Design the running surface of a centrifugal roller for a scooter's belt pulley. Six rollers per pulley make 600,000 a year.

The roller's weight is a steel tube, 15 mm outside, 12 mm long, 7.6 mm bore, with 0.4 mm chamfers on its outer edges. Your part must hold it for good, centred, and keep it from touching anything. The ramps on both sides are set out for an 18 mm roller. Its track is 14.6 mm wide at the narrowest, and one track wall drives the roller round by an end face.

At 8,500 rpm the roller is squeezed between an aluminium ramp and a hardened steel one with up to 360 N, while it rolls back and forth. It runs dry, in belt dust, and can reach 130 °C.

The aluminium ramp decides the material: the tread must run dry without scratching it, so I use unfilled PA6, not a glass-filled grade. PA6 lasts at about 100 °C, so the 130 °C is missed; an unfilled nylon 46 would be the remedy.

Moulding the shell over the tube holds it without a joint, and shrinkage makes it tight. The tread is 1.5 mm thick and the ends 1 mm, so the steel touches neither ramps nor walls. One end is a full collar down to the 7.6 mm bore, which gives the driving wall about twice the face of the other end. That other end opens to 13 mm and keeps a lip 1 mm deep over the tube's edge.

A length of 14 mm leaves 0.6 mm of end play. The tread is skimmed after moulding, because a drafted one would roll on one edge. Both rims have 0.6 mm chamfers.

CAD program (CadQuery, mm):

```python
"""Roller shell."""

import cadquery as cq

ROLLER_D, ROLLER_L, ROLLER_EDGE = 18, 14, 0.6
CORE_D, CORE_L, CORE_BORE, CORE_EDGE = 15, 12, 7.6, 0.4  # the bore sets the mass
LIP_D = 13  # the shell is moulded over the core and shrinks tight on it, with a full collar at one end and a lip at the other

core = cq.Workplane("XY").cylinder(CORE_L, CORE_D / 2).edges("%CIRCLE").chamfer(CORE_EDGE)
lip = cq.Workplane("XY").circle(LIP_D / 2).extrude(ROLLER_L)

result = (
    cq.Workplane("XY")
    .cylinder(ROLLER_L, ROLLER_D / 2)
    .edges("%CIRCLE")
    .chamfer(ROLLER_EDGE)
    .faces(">Z")
    .workplane()
    .hole(CORE_BORE)
    .cut(core)
    .cut(lip)
)
```
